This part closes the nose of a robot's horizontal ram and guides a vertical stage in front of it. Datum: the ram's end face, on its centre line at its underside; x to the right, z up.

- Ram: M8 threads at x ±16, z 12 and x ±48, z 66. The joint must stay square.
- Two guide blocks in front: x −47, z 14 and 245, with M5 threads on 36 by 32 mm.
- Two belt idlers, 60 mm across and 32 mm wide: x 0, z 95 and 239, with 12 mm axles along x, 10 mm before the datum face.
- Drive bracket behind: x −28, z 167, 16 mm thick, with three M6 threads 27 mm apart up its height.
- Belt clamp in front: x 36, z 167, four M4 at ±12 and ±15 mm.
- A 24 mm buffer behind, at x 0, z −42, which stops the ram.
- Small parts in front: a switch on two M3 at x 45 ±5.25, z 10, whose lead passes through the plate at x 48, z 134; a cable chain on two M4 at x −85, z 91 and 111; a switch arm with two M5 threads at x −93 and −82, z −18.
- A cover on the top edge: two M4 at x −80 and 0.

The belt pulls with up to 2.0 kN, and 26 kg hangs on the blocks.

Everything here must stand square to one face, so I mill a single plate of 6061-T6, 160 by 314 by 20 mm. The idlers are thicker than any sensible plate. They therefore sit in two windows, 56 by 74 mm, and show on both sides.

The thickness follows from their axles: with the axis 10 mm before the ram, a 20 mm plate has the 12 mm holes in its middle, with 4 mm of metal on either side. The holes are drilled and reamed in line from the right edge, through each window and 24 mm into the wall beyond it.

A 6 mm dowel and a diamond pin, 106 mm apart, set the plate square on the ram; the drive bracket has a pair 80 mm apart. The screws for ram, blocks and bracket have sunk heads, so none stands in a neighbour's way. A tab 30 mm wide reaches 26 mm below the plate to meet the buffer. That costs less weight than a longer plate.

The model, in CadQuery:

```python
"""Head plate. The brief's datum lies at x 0, y -128, z 574 here, and the front faces -y."""

import cadquery as cq

BOTH = (-1, 1)
PITCH = {3: 0.5, 4: 0.7}
CLEAR = {4: 4.5, 5: 5.5, 6: 6.6, 8: 9}
COUNTERBORE = {5: 10, 6: 11, 8: 14}
PIN = (6, 16)
DIAMOND_COLLAR, COLLAR_RIM, COLLAR_ROOM = 2, 1, 0.5  # its collar lies flush in a seat, shut in between the two pieces
GUIDE_HOLES = (36, 32)  # ball guide HGH20CA
SWITCH_HOLES = [(8, s * 5.25) for s in BOTH]
DRIVE_PLATE_T = 16
BELT_DROP = 36
AXLE_D = 12
RAM_PORTS = [(-16, 586), (16, 586), (-48, 640), (48, 640)]  # screw ports for M8
RAM_PINS = [(-s * 53, 581) for s in BOTH]  # they set the head square
HEAD_X, HEAD_Y, HEAD_Z = (-100, 60), (-148, -128), (548, 862)
STAGE_RAIL_X, HEAD_BLOCKS_Z = -47, (588, 819)
LIFT_Z, LIFT_SPREAD = 741, 72
HEAD_WINDOW_X, HEAD_WINDOW = (-20, 36), (32, 106)  # from the pulley's level up, and down; the inner edges clear the belt's teeth
HEAD_AXLE_X, KEEPER = (-44, HEAD_X[1] - 0.2), 10.5  # a washer beside each axle laps its end
CHEEK_X = (-BELT_DROP, DRIVE_PLATE_T - BELT_DROP)
CHEEK_PINS = [(sum(CHEEK_X) / 2, LIFT_Z + s * 40) for s in BOTH]
SWITCH_ARM_Z = (548, 564)
DOUBLING_X = 36
CLAMP_HOLES = [(i * 12, j * 15) for i in BOTH for j in BOTH]


def size(span):
    return span[1] - span[0]


def mid(span):
    return sum(span) / 2


def threads(part, points, d, depth):
    """Blind tapped holes from the workplane; the core is drilled three pitches deeper."""
    part = part.pushPoints(points).hole(d, depth)
    return part.pushPoints(points).hole(d - PITCH[d], depth + 3 * PITCH[d])


# workplanes on the plate's faces; the front and back ones both take (x, z)
front = cq.Workplane("XZ", origin=(0, HEAD_Y[0], 0))
back = cq.Workplane("XZ", origin=(0, HEAD_Y[1], 0))
side = cq.Workplane("YZ", origin=(HEAD_X[1], mid(HEAD_Y), 0))
top = cq.Workplane("XY", origin=(0, mid(HEAD_Y), HEAD_Z[1]))

AXLES_Z = [LIFT_Z + s * LIFT_SPREAD for s in BOTH]
HEAD_PINS = RAM_PINS + CHEEK_PINS  # a dowel and a diamond pin each
HEAD_BLOCK_SCREWS = [
    (STAGE_RAIL_X + i * GUIDE_HOLES[1] / 2, z + j * GUIDE_HOLES[0] / 2)
    for z in HEAD_BLOCKS_Z for i in BOTH for j in BOTH
]
CHEEK_SCREWS = [(mid(CHEEK_X), LIFT_Z + k) for k in (-27, 0, 27)]
SWITCH_ARM_SCREWS = [(x, mid(SWITCH_ARM_Z)) for x in (-93, -82)]
HEAD_CLAMP_SCREWS = [(DOUBLING_X + x, LIFT_Z + z) for x, z in CLAMP_HOLES]
ARM_CHAIN_SCREWS = [(-85, 650 + k) for k in (15, 35)]
SWITCH_SCREWS = [(45 + across, 592 - along) for along, across in SWITCH_HOLES]

(x0, x1), (z0, z1) = HEAD_X, HEAD_Z
corners = [(x0, z0, 4), (-15, z0, 7), (-15, 522, 4), (15, 522, 4), (15, z0, 7), (x1, z0, 4), (x1, z1, 2), (x0, z1, 4)]  # the tab meets the ram's buffer
plate = back.polyline([(x, z) for x, z, r in corners]).close().extrude(size(HEAD_Y))
for x, z, r in corners:
    plate = plate.edges(cq.selectors.NearestToPointSelector((x, mid(HEAD_Y), z))).fillet(r)

for s in BOTH:
    window = (
        cq.Workplane("XZ", origin=(mid(HEAD_WINDOW_X), HEAD_Y[1], LIFT_Z + s * mid(HEAD_WINDOW)))
        .rect(size(HEAD_WINDOW_X), size(HEAD_WINDOW))
        .extrude(size(HEAD_Y))
        .edges("|Y")
        .fillet(7)
    )
    plate = plate.cut(window)

# axles and their keepers' screws
plate = (
    plate.copyWorkplane(side)
    .pushPoints([(0, z) for z in AXLES_Z])
    .hole(AXLE_D, x1 - HEAD_AXLE_X[0] + 0.2)
)
plate = threads(plate, [(0, z + KEEPER) for z in AXLES_Z], 4, 9)

# from the front
plate = (
    plate.copyWorkplane(front)
    .pushPoints([(48, 708)]).hole(9)  # for the switch's lead
    .pushPoints(RAM_PORTS).cboreHole(CLEAR[8], COUNTERBORE[8], 9)
    .pushPoints(CHEEK_SCREWS).cboreHole(CLEAR[6], COUNTERBORE[6], 6.5)
    .pushPoints(HEAD_BLOCK_SCREWS + SWITCH_ARM_SCREWS).hole(CLEAR[5])
    .pushPoints(HEAD_CLAMP_SCREWS).hole(CLEAR[4])
)
plate = threads(plate, ARM_CHAIN_SCREWS, 4, 13)
plate = threads(plate, SWITCH_SCREWS, 3, 6)

# from the back: counterbores, reamed pin holes, and seats for the diamond pins' collars
plate = (
    plate.copyWorkplane(back)
    .pushPoints(HEAD_BLOCK_SCREWS).circle(COUNTERBORE[5] / 2).cutBlind(5.5)
    .pushPoints(HEAD_PINS).circle(PIN[0] / 2).cutBlind(PIN[1] / 2 + PIN[0] / 4 + 0.5)
    .pushPoints(HEAD_PINS[1::2]).circle((PIN[0] + 2 * COLLAR_RIM + COLLAR_ROOM) / 2).cutBlind(DIAMOND_COLLAR)
)

# the cover's screws
plate = threads(plate.copyWorkplane(top), [(-80, 0), (0, 0)], 4, 8.5)

result = plate
```
